- Carries a drone's autopilot on four soft mounts, so that rotor vibration at 70 to 90 Hz doesn't reach its gyros.
- Autopilot: 44 x 72 mm base, 70 g, flat underneath, held by foam tape.
- Mounts: 8 mm diameter, at x ±14, y ±21 mm from the autopilot's centre. Each has an M3 thread 4 mm deep in its top. Stiffness is 1.3 N/mm along its axis and 0.25 N/mm across.
- Neighbouring units stand 43 mm to one side of the centre and 49 mm behind it; nothing may touch them when it sways.
- Inside the fuselage, -10 to 60 °C.
- Needed: 200 a year.

All four mounts lie under the autopilot's own footprint, so their screws must vanish below the surface it is taped to. That asks for countersunk heads, and for enough thickness to sink them.

I use 3 mm plywood, laser-cut, then countersunk in a jig. The 6.8 mm countersink goes 1.7 mm deep and leaves 1.3 mm under the head. An M3 x 6 screw then enters the mount by 3 mm, short of its 4 mm thread.

The plate is 48 x 76 mm, 2 mm past the autopilot all round, with 5 mm corners. It stays well clear of its neighbours. It weighs about 7 g, so roughly 77 g hangs on 4 × 0.25 N/mm sideways. That gives √(1,000/0.077)/2π = 18 Hz, far below the rotors. Up and down, 4 × 1.3 N/mm gives 41 Hz, which is closer but still under their 70 Hz.

The gyros feel rocking, though. The load's centre of mass lies about 18 mm above the middle of the 12 mm high mounts, so it slides and rocks at once, at about 15 to 47 Hz. That is under the rotors too, but not by much: up to 60% of a tilting at 70 Hz still passes, and under 30% at 90 Hz. The mounts alone don't keep it from the gyros, so the autopilot's notch filter must be set to 70 to 90 Hz before the drone flies.

The part in build123d (millimetres):

```python
"""Autopilot plate."""

from build123d import *

PLY = 3
M3_CLEAR = 3.4
AUTOPILOT = (44, 72, 20)
DAMPERS = (14, 21)
DAMPER_SPOTS = [(x * DAMPERS[0], y * DAMPERS[1]) for x in (1, -1) for y in (1, -1)]


def autopilot_plate_outline():
    with BuildSketch() as plate:
        RectangleRounded(AUTOPILOT[0] + 4, AUTOPILOT[1] + 4, 5)
        with Locations(*DAMPER_SPOTS):
            Circle(M3_CLEAR / 2, mode=Mode.SUBTRACT)
    return plate.sketch


SINK_D = 6.8  # ISO 10642 M3


def countersink(place, hole=M3_CLEAR, rim=SINK_D):
    return Solid.make_cone(hole / 2, rim / 2, (rim - hole) / 2, Plane(place).offset((hole - rim) / 2))


with BuildPart() as plate:
    extrude(autopilot_plate_outline(), PLY / 2, both=True)
    add([countersink(Pos(x, y, PLY / 2)) for x, y in DAMPER_SPOTS], mode=Mode.SUBTRACT)

result = plate.part
```
